- Closes one end of a mesh drum that tumbles food on a spit in an oven; 200,000 a year, two per drum.
- Datum: the spit's axis and the cap's inner face.
- Drum wall: 0.4 mm stainless mesh, round 276° only (a door fills the rest), inside radius 58 mm, ending 4.5 mm outward of the inner face. Its cut end must be held all round and covered.
- Spit: 5 mm square bar, slid through by hand. It drives the drum with up to 0.26 N·m.
- Inner face: sheet tabs are welded on between radius 36 and 56 mm.
- Outer face: a bracket covers 16.5 x 14 mm round the spit.
- Hot air must pass; food 5 mm across must not.
- Turning room: 155 mm diameter.
- 250 °C, fat, dishwasher. Weight matters.

The cap has to grip thin mesh all round and stay light, so I draw it from 0.5 mm stainless 304 as a shallow dish. The 5.5 mm recess stiffens the floor, and the dish's wall backs the mesh from inside at 58 mm radius. The rim turns back over the outside and is rolled flat at assembly. It is 4 mm wide, with a land of about 1.5 mm that squeezes the mesh by 0.04 mm and takes a seam weld.

The floor is flat out to 56 mm for the welded tabs, and the bend inside the dish has a 1.5 mm radius, three thicknesses, which draws easily. I pierce 56 vents of 4.5 mm in four rings. The outermost ends at 51 mm, clear of the bend.

The square hole is 5.2 mm, so the bar slides with 0.2 mm of play and its flats carry the torque. The shape has no left or right hand, so one pressing serves both ends.

The model, in CadQuery:

```python
"""End cap."""

from math import acos, cos, sin
import cadquery as cq

DRUM_D = 119
SHEET = 0.5  # thickness
WALL_R = 58  # inside of the mesh, where it lies on the caps
SPIT = 5
SPIT_CORNER = 0.5
SQUARE_HOLE = SPIT + 0.2
CAP_H, CAP_BEND, RIM_W, RIM_STEP_R = 6, 1.5, 4, 1
PINCH = 0.04  # by which the rims squeeze the mesh
VENT_D = 4.5
VENT_RINGS = [(19, 8), (29, 12), (39, 12), (49, 24)]  # radius, number
MESH_T = 0.4
RAIL_R = WALL_R + MESH_T


def cap_section(closed):
    """A recessed dish; its rim turns back over the mesh and is rolled down flat on it."""
    half = SHEET / 2
    corner, bead = CAP_BEND + half, (DRUM_D / 2 - WALL_R) / 2
    step = acos(1 - (DRUM_D / 2 - SHEET - RAIL_R + PINCH) / (2 * RIM_STEP_R))
    land = RIM_W - half - bead - 2 * RIM_STEP_R * sin(step)
    if not closed:
        land += 2 * RIM_STEP_R * step
    floor = WALL_R - half - corner
    wall = CAP_H - SHEET - corner - bead
    # the two bends of the step, as each skin of the sheet meets them
    bends = [
        (r * (1 - cos(step)), r * sin(step))
        for r in (RIM_STEP_R - half, RIM_STEP_R + half)
    ] if closed else []

    # underside of the floor, out to the edge of the rim
    section = (
        cq.Workplane("XZ")
        .hLine(floor)
        .tangentArcPoint((corner + half, corner + half))
        .vLine(wall)
        .tangentArcPoint((2 * bead - SHEET, 0))
    )
    for dx, dz in bends:
        section = section.tangentArcPoint((-dx, -dz))
    section = section.vLine(-land).hLine(SHEET).vLine(land)

    # and back along the other skin
    for dx, dz in bends:
        section = section.tangentArcPoint((dx, dz))
    return (
        section.tangentArcPoint((-2 * bead - SHEET, 0))
        .vLine(-wall)
        .tangentArcPoint((half - corner, half - corner))
        .hLineTo(0)
        .close()
    )


closed = True

cap = cap_section(closed).revolve(360, (0, 0, 0), (0, 1, 0))
cap = cap.cut(
    cq.Workplane("XY")
    .rect(SQUARE_HOLE, SQUARE_HOLE)
    .extrude(SHEET)
    .edges("|Z")
    .fillet(SPIT_CORNER)
)
for radius, number in VENT_RINGS:
    cap = cap.cut(
        cq.Workplane("XY")
        .polarArray(radius, 0, 360, number)
        .circle(VENT_D / 2)
        .extrude(SHEET)
    )

result = cap
```
